A drone's belly plate has two spare cable openings that stay closed until someone needs them.

- Plate: 3 mm thick, flat on both sides.
- Opening: a slot 36 x 14 mm with round ends.
- Fitted by hand from outside, without tools or glue, and removable again.
- It must keep out dust, hose water and spray chemicals; the electronics behind it are to reach IP67.
- It carries no load beyond water pressure.
- Quantity: 2,000 a year.

A part that snaps in by hand and seals by itself wants to be rubber. EPDM stands up to water and weather, and it lets the barb strip out of the mould without slides.

The neck is 36.5 x 14.5 mm, so it is squeezed by 0.25 mm all round in the slot. Outside, a lip 1.5 mm thick overlaps the plate by 2 mm. Inside, the barb stands 0.8 mm past the slot's edge. It tapers to about 35.3 x 13.3 mm at its end, which is smaller than the slot, so it finds its own way in.

The plug is hollow from the inner side, with walls of about 2 mm round the neck. A solid one would hardly give when the barb is pushed through. The lip closes the hollow on the outside.

CAD program (CadQuery, mm):

```python
"""Slot plug. A hollow rubber plug: its lip lies on z = 0, its barb snaps behind the plate."""

import cadquery as cq

PLATE_T = 3
SLOT = (36, 14)
PLUG_LIP = 2
PLUG_T = 1.5
PLUG_SQUEEZE = 0.25
PLUG_BARB = 0.8
PLUG_WALL = 1.8
slot = SLOT

grown = lambda by: [size + 2 * by for size in slot]

lip = cq.Workplane("XY").slot2D(*grown(PLUG_LIP)).extrude(PLUG_T, taper=20)
stem = cq.Workplane("XY").slot2D(*grown(PLUG_SQUEEZE)).extrude(-PLATE_T)
barb = (
    cq.Workplane("XY")
    .slot2D(*grown(PLUG_BARB))
    .extrude(2, taper=30)
    .mirror("XY")
    .translate((0, 0, -PLATE_T))
)
hollow = cq.Workplane("XY").slot2D(*grown(-PLUG_WALL)).extrude(-PLATE_T - 2)

plug = lip.union(stem).union(barb).cut(hollow)

result = plug
```
